- Closes the rear end of a router spindle's hollow release rod. It lets cleaning air into the rod and holds the sensor that sees the rod parked.
- Datum: shaft axis and the rear plate's face, seen from behind; angles run anticlockwise from the right.
- Rear plate: seven M3 threads on Ø57, every 45° from 90° (top) round to 360°; none at 45°. The joint must be airtight.
- Rod end: a Ø41 disc that reaches 20.5 mm behind the plate when parked and moves 10 mm forward.
- Sensor M8×1, parallel to the axis and 16.5 mm above it, its face 1 mm behind the parked disc; lock nut 13 mm across flats.
- Air fitting G1/4 on the axis, stud 9 mm long, up to 6 bar.
- A terminal box starts 34 mm to the right of the axis.
- Dusty workshop; 300 a year.

Everything here lies round one axis, so the cap is turned from aluminium 6061-T6 bar and then drilled and tapped.

The room inside is Ø43 and 26 mm deep. That leaves 1 mm round the rod's disc and 5.5 mm behind it, where the sensor's tip stands. The end wall is 13 mm thick, so the 9 mm stud of the fitting finds full thread and the sensor is well guided.

At 6 bar the 3 mm side wall carries 0.6 × 43 / (2 × 3) = 4.3 MPa. A recess, Ø47 and 1.2 mm deep, holds an O-ring against the plate. The air lifts the cap with 0.6 × π/4 × 47² = 1.04 kN, on average 150 N for each of the seven screws.

The flange is Ø63 and 5 mm thick. Its rim just holds the 5.5 mm screw heads beside the Ø49 body, and it clears the terminal box by 2.5 mm. At 45°, where there is no screw, it is cut flat.

The model, in OpenSCAD:

```openscad
// Cap.

$fn = 180;
eps = 0.01;

G14 = 13.16;  // ISO 228 G1/4: major diameter

CAP_D = 49;
CAP_L = 39;
CAP_FLANGE = 63;
CAP_FLANGE_T = 5;
CAP_FLAT = 25;
CAP_FLAT_ANGLE = 45;
CAP_ROOM = 43;
CAP_DEPTH = 26;
CAP_SEAT = [47, 1.2];  // diameter, depth
CAP_SCREWS = [for (k = [1:7]) CAP_FLAT_ANGLE + 45 * k];
CAP_SCREWS_R = 28.5;
SCREW_D = 3.4;
SENSOR_AT = [0, 16.5];
SENSOR_D = 8;

// Diameter and distance behind the front face
CAP_OUT = [
    [CAP_D - 1, CAP_L],
    [CAP_D, CAP_L - 0.5],
    [CAP_D, CAP_FLANGE_T],
    [CAP_FLANGE, CAP_FLANGE_T],
    [CAP_FLANGE, 0]
];
CAP_BORE = [
    [CAP_SEAT[0], 0],
    [CAP_SEAT[0], CAP_SEAT[1]],
    [CAP_ROOM, CAP_SEAT[1]],
    [CAP_ROOM, CAP_DEPTH],
    [0, CAP_DEPTH],
    [0, CAP_L]
];

module turn(outside, bore) {
    rotate_extrude()
        polygon([for (p = concat(outside, bore)) [p[0] / 2, p[1]]]);
}

// A hole along z, open at both ends
module drill(d, from, to) {
    translate([0, 0, from - eps])
        cylinder(d = d, h = to - from + 2 * eps);
}

// The front face lies at y = 0, the cap extends to the rear along -y
rotate([90, 0, 0])
difference() {
    turn(CAP_OUT, CAP_BORE);

    // flat on the flange
    rotate(CAP_FLAT_ANGLE)
        translate([CAP_FLAT, -CAP_FLANGE / 2, -eps])
            cube([CAP_FLANGE, CAP_FLANGE, CAP_FLANGE_T + 2 * eps]);

    // screws
    for (a = CAP_SCREWS)
        rotate(a)
            translate([CAP_SCREWS_R, 0, 0])
                drill(SCREW_D, 0, CAP_FLANGE_T);

    // cleaning air port G1/4
    drill(G14, CAP_DEPTH, CAP_L);

    // sensor
    translate(SENSOR_AT)
        drill(SENSOR_D, CAP_DEPTH, CAP_L);
}
```
